We need the upright spindle on which the forearm of a lifting arm hangs and swings by hand.

Heights are from the top of the forearm's flange, upwards. The flange is 20 thick with an 84.4 mm hole. A 6 mm brake disc with a 100 mm hole lies on it. A seal for a 75 mm shaft sits from 18 to 28. Two taper roller bearings, 60 × 95 × 23, stand from 32 to 55 and from 117 to 140, with their cones' wide ends outwards; their bores have a corner of 1.5. A lock nut M60 × 2, 11 high, sits on the upper one and sets the preload.

The forearm and its load pull down with about 2.2 kN and bend the spindle with 3.6 kN m. Greased, indoors, 60 a year.

Bending at the lower bearing's shoulder decides: 3.6 kN m on a 60 mm shaft is 170 MPa. C45 carries that, but a sharp corner would multiply it, so the shoulder has a fillet of 1.5, all that the bearing allows.

From the bottom up there is an 84 mm spigot for the flange, a 90 mm collar that rests on it, a 75 mm seal track, the shoulder at 32, the 60 mm seat, a relief groove and the thread. The collar is 6 high and stands clear inside the disc's hole.

The flange is welded on both faces, with a fillet at the collar and a groove weld in a bevel 10 wide and 15 deep at the spigot's foot. The foot ends 1 mm inside the flange and the groove weld is dressed flush with the flange's underside, so nothing holds the forearm off it. C45 can crack beside a weld, so it is preheated. The shaft is turned from bar; seat, fillet and seal track are ground after welding, once it has stopped moving.

The model, in FreeCAD:

```python
"""Elbow spindle. Zero is 82 above the top of the forearm's flange. Its flange gets a fillet weld at the collar and a groove weld in the bevel"""

import FreeCAD as App
import Part
from FreeCAD import Vector

ELBOW_BEARING = (60, 95, 23, 23, 17.5, 8.2, 24, 14.5, 1.5)  # 32012
RING_FIT = 0.02
ELBOW_SEAL = (75, 95, 10)
ELBOW_NUT = (60, 2, 80, 11)
DISC_T = 6
WELD_PREP = (10, 15)
ELBOW_LOW = -64
ELBOW_HIGH = 84
ELBOW_SEATS = (37, 49)
ELBOW_DISC_TOP = ELBOW_LOW - 12
ELBOW_FLANGE_T = 20
ELBOW_FLANGE_TOP = ELBOW_DISC_TOP - DISC_T
ELBOW_SPIGOT = 84
ELBOW_COLLAR = 90


def section(*corners):
    """Half section of a turned piece from corners (diameter, z) or (diameter, z, chamfer)."""
    spots, points = [Vector(c[0] / 2, 0, c[1]) for c in corners], []
    for k, corner in enumerate(corners):
        sides = (spots[k - 1], spots[(k + 1) % len(spots)]) if len(corner) > 2 else ()
        points += [spots[k] + (side - spots[k]).normalize() * corner[2] for side in sides] or [spots[k]]
    return Part.Face(Part.makePolygon(points + [points[0]]))


def shoulder_fillet(spindle, bearing, z):
    """Rounds a spindle's seat into its shoulder at z, as far as the corner of the bearing's bore allows"""
    edges = [e for e in spindle.Edges if isinstance(e.Curve, Part.Circle)
             and abs(e.Curve.Center.z - z) < 0.001 and abs(e.Curve.Radius - bearing[0] / 2) < 0.1]
    return spindle.makeFillet(bearing[-1], edges)


ELBOW_CUPS = (ELBOW_LOW + ELBOW_SEATS[0], ELBOW_HIGH - ELBOW_SEATS[1])
ELBOW_NUT_Z = ELBOW_CUPS[1] + ELBOW_BEARING[2]

d, low, top = ELBOW_BEARING[0], ELBOW_FLANGE_TOP - ELBOW_FLANGE_T + 1, ELBOW_NUT_Z + ELBOW_NUT[3] + 3
shoulder, relief = ELBOW_CUPS[0] - ELBOW_BEARING[2], ELBOW_NUT_Z - 1
outline = section((0, low), (ELBOW_SPIGOT - 2 * WELD_PREP[0], low), (ELBOW_SPIGOT, low + WELD_PREP[1]), (ELBOW_SPIGOT, ELBOW_FLANGE_TOP), (ELBOW_COLLAR, ELBOW_FLANGE_TOP),
                  (ELBOW_COLLAR, ELBOW_DISC_TOP), (ELBOW_SEAL[0], ELBOW_DISC_TOP), (ELBOW_SEAL[0], shoulder, 2), (d + RING_FIT, shoulder),
                  (d + RING_FIT, relief - 4, 0.5), (d - 3, relief - 4), (d - 3, relief), (d, relief), (d, top, 1.5), (0, top))
spindle = outline.revolve(Vector(0, 0, 0), Vector(0, 0, 1), 360)
spindle = shoulder_fillet(spindle, ELBOW_BEARING, shoulder)

result = spindle
Part.show(result)
```
